Between a floor plate 12.7 mm thick and a top plate 18.6 mm thick, this upright carries a robot arm whose foot must stand 500 mm above the floor. The arm tips it with up to 3 kN m in any direction and twists it with 1.2 kN m. A tilt here is magnified at the tool, 1.46 m out, where it should stay below 0.2 mm. Measured from the column's axis, 10 mm pin holes pass down through the top plate at (132, 90) and (−132, −90) mm, and M16 holes at (±130, ±130) mm; all must stay clear underneath. The yearly need is 300.

Tilt decides the section, not strength. A square tube of 220 mm with a 10 mm wall has a second moment of area of 58 × 10⁶ mm⁴. Under 3 kN m it tilts by 0.115 mrad, or about 0.17 mm at the tool, while the stress is under 8 MPa, even when the load tips it toward a corner. A 120 mm tube with an 8 mm wall would tilt over eight times as far.

The tube can't grow much: its face lies 110 mm from the axis, and the pin holes begin at 127 mm. The rounded corners pass well inside the M16 holes.

The length is what the plates leave: 500 − 12.7 − 18.6 = 468.7 mm. S235 tube needs only two square saw cuts before it is welded to both plates, and a closed section also resists the twist. The saw cuts suffice only if the tube is a stock size. One of 241.3 mm with a 7.94 mm wall would tilt by 0.15 mm at the tool, but square tube isn't stocked in that width. The standard 220 × 220 × 10 mm tube, with outer corners of 25 mm, still stays below 0.2 mm. The next common width, 250 mm, would leave only 2 mm for the weld beside the pin holes.

The part in build123d (millimetres):

```python
"""Column."""

from build123d import *

PEDESTAL_H = 500
FLOOR_PLATE_T = 12.7
COLUMN_W, COLUMN_WALL, COLUMN_R = 220, 10, 25
TOP_PLATE_T = 18.6
COLUMN_H = PEDESTAL_H - FLOOR_PLATE_T - TOP_PLATE_T

with BuildPart() as column:
    with BuildSketch():
        RectangleRounded(COLUMN_W, COLUMN_W, COLUMN_R)
        RectangleRounded(COLUMN_W - 2 * COLUMN_WALL, COLUMN_W - 2 * COLUMN_WALL, COLUMN_R - COLUMN_WALL, mode=Mode.SUBTRACT)
    extrude(amount=COLUMN_H)

result = column.part
```
